Design the pinion that takes the drive off a small servo's coreless motor. Heights count from the motor's front face, in mm.

The shaft is 1.0 in diameter and ends at 1.25, with a flat 0.4 from its axis over the last 0.8. The motor's bush stands 0.35 high. Motor and pinion go in together through a 3.5 hole.

The driven wheel has 15 teeth, module 0.3, 25 degree pressure angle, profile shift -0.3 and teeth thinned by 0.04. It lies between heights 0.5 and 0.8, at 3.45 centres; total backlash is to be 0.06. Another wheel sweeps across the shaft's end at 1.4.

Stall torque is 1.8 mN m and free speed about 34,000 rpm, greased and dry. The motor's sleeve bearings stand no pressing force. 4,000 a year.

Centres of 3.45 mm at module 0.3 make 23 teeth in all, so the pinion gets 8. So few teeth would be undercut at 25 degrees below a shift of 0.29; I use +0.3, which also matches the wheel. The outside is 3.1 mm and passes the hole with 0.2 mm a side.

It is hobbed from 42CrMo4 and hardened. The bore is broached to 1.02 mm with a matching flat, so the flat carries the torque and a 0.01 mm film of adhesive fixes the pinion. I don't press it on: only 0.4 mm of hard steel lies between bore and tooth root, and the force would go through the motor's bearings.

At 0.8 mm long it uses the whole flat, overlaps the wheel on both sides and stays 0.15 mm under the wheel above.

CAD program (CadQuery, mm):

```python
"""Motor pinion. Keyed by the shaft's flat and bonded: a press fit would split its thin hardened rim and overload the motor's bearings.
Z counts from the pinion's lower end, which sits 0.45 above the motor's front face."""

from math import acos, cos, pi, radians, sin, sqrt, tan
import cadquery as cq

MODULE, PRESSURE_ANGLE, DEDENDUM, SHIFT = 0.3, 25, 1.25, 0.3
# teeth, shift, outside, backlash: the quick stages get the most backlash, since little of it reaches the output
MOTOR_PINION = (8, SHIFT, 3.1, 0.02)
MOTOR_PINION_LENGTH = 0.8
BOND_PLAY = 0.02


def pitch_d(teeth):
    return MODULE * teeth


MOTOR_SHAFT_D = 1.0
MOTOR_FLAT = 0.4


def polar(radius, angle):
    return radius * cos(angle), radius * sin(angle)


def flatted(d, flat):
    """A circle with a flat on +X, at this distance from its centre."""
    half = sqrt((d / 2) ** 2 - flat**2)
    return cq.Workplane("XY").moveTo(flat, half).threePointArc((-d / 2, 0), (flat, -half)).close()


def toothed(gear):
    """Involute outline with rounded roots and a tooth on +X."""
    teeth, shift, outside, backlash = gear
    alpha, pitch = radians(PRESSURE_ANGLE), 2 * pi / teeth
    base, tip = pitch_d(teeth) / 2 * cos(alpha), outside / 2
    root = MODULE * (teeth / 2 - DEDENDUM + shift)
    half = (pi / 2 + 2 * shift * tan(alpha) - backlash / MODULE) / teeth + tan(alpha) - alpha
    radii = [base + (tip - base) * (k / 4) ** 2 for k in range(5)]
    flank = [(r, half - tan(acos(base / r)) + acos(base / r)) for r in radii]
    foot, land = flank[0][1], flank[-1][1]
    outline = cq.Workplane("XY").moveTo(*polar(base, -foot))
    for a in (k * pitch for k in range(teeth)):
        outline = (
            outline.spline([polar(r, a - t) for r, t in flank[1:]], includeCurrent=True)
            .threePointArc(polar(tip, a), polar(tip, a + land))
            .spline([polar(r, a + t) for r, t in flank[-2::-1]], includeCurrent=True)
            .threePointArc(polar(root, a + pitch / 2), polar(base, a + pitch - foot))
        )
    return outline.close()


pinion = toothed(MOTOR_PINION).extrude(MOTOR_PINION_LENGTH)
bore = flatted(MOTOR_SHAFT_D + BOND_PLAY, MOTOR_FLAT + BOND_PLAY / 2).extrude(MOTOR_PINION_LENGTH)

result = pinion.cut(bore)
```
